Technicians lift a thin steel spring strip to free a server sled. Its bare end needs a cap for the thumb.

- Datum: the strip's end, X positive back toward the sled; Y from the strip's middle plane, positive in the direction of lift.
- The end is 0.9 mm thick and 11.5 mm wide as far as X 10.5. Each edge has two barbs 0.3 mm proud. At X 11.3 the strip bends away.
- A video plug's hood stands at Y 5.1 and must not be touched when the latch is at rest.
- The thumb pushes from the -Y side with up to 20 N.
- The cap goes on from the front, by hand or in a small press, and stays on for good.
- Flame class V-0; indoor air.
- Quantity: 30,000 a year.

The barbs invite a plain press fit, so the cap needs no screw or glue. I mould it in PC-ABS V0, parted at the strip's plane, with a slide that forms the slot from the rear.

The slot is 11.5 mm wide and 0.84 mm high, 0.06 mm tighter than the strip, and the barbs cut into its ends. It is 11 mm long, so the cap stops just short of the bend. Side walls of 2 mm hold the barbs' spread.

The body is 16 mm long, 15.5 mm wide and 9 mm thick. Half of that thickness, 4.5 mm, lies on the plug's side and leaves 0.6 mm to the hood. The nose stands 5 mm beyond the strip's end, so no steel edge reaches the thumb, and the rear tapers down toward the strip.

Four shallow grooves on the -Y face, where the thumb lifts, are to stop it slipping. They lie at X -1.5, 0.7, 2.9 and 5.1 and are 0.4 mm deep; the rearmost alone would leave the 9.5 mm ahead of it smooth. A cored pocket of 7 x 3.2 mm from the rear thins the middle, which would otherwise sink as it cools.

CAD program (CadQuery, mm):

```python
"""Latch cap, pressed onto the strip's end. The origin is the middle of its nose, 5 ahead of the brief's datum; Z here is the brief's Y."""

import cadquery as cq

LATCH_T = 0.9
CAP_X, CAP_Z, CAP_T, CAP_WALL, CAP_GRIP = (-25, -9), (10.5, 26), 9, 2, 0.06
CAP_CORE = (7, 3.2)
TIP_X = CAP_X[0] + 5


def mirrored(upper):
    """A closed outline from its upper half, which starts and ends on the axis."""
    return upper + [(x, -y) for x, y in upper[-2:0:-1]]


def off_axis(edge):
    return abs(edge.Center().z) > 1


length, half, side = CAP_X[1] - CAP_X[0], CAP_T / 2, (CAP_Z[1] - CAP_Z[0]) / 2

profile = (
    cq.Workplane("XZ", origin=(0, side, 0))
    .polyline(mirrored([(0, 0), (0.2, half), (length - 6, half), (length - 0.1, half / 2), (length, 0)]))
    .close()
    .extrude(2 * side)
    .edges("|Y")
    .filter(off_axis)
    .fillet(1.5)
)

# thumb grooves
grooves = (
    cq.Workplane("XZ", origin=(0, side, 0))
    .pushPoints([(3.5 + 2.2 * k, -half - 0.3) for k in range(4)])
    .circle(0.7)
    .extrude(2 * side)
)

section = (
    cq.Workplane("YZ")
    .polyline(mirrored([(-side, 0), (0.2 - side, half), (side - 0.2, half), (side, 0)]))
    .close()
    .extrude(length)
    .edges("|X")
    .filter(off_axis)
    .fillet(3)
)

slot = cq.Workplane(origin=(TIP_X - CAP_X[0], 0, 0)).box(
    length - (TIP_X - CAP_X[0]), 2 * (side - CAP_WALL), LATCH_T - CAP_GRIP, centered=(False, True, True)
)

core = (
    cq.Workplane("ZY", origin=(length, 0, 0))
    .placeSketch(cq.Sketch().rect(CAP_CORE[1], CAP_CORE[0]).vertices().fillet(1))
    .extrude(length - CAP_WALL, taper=1)
)

result = profile.cut(grooves).intersect(section).cut(slot).cut(core)
```
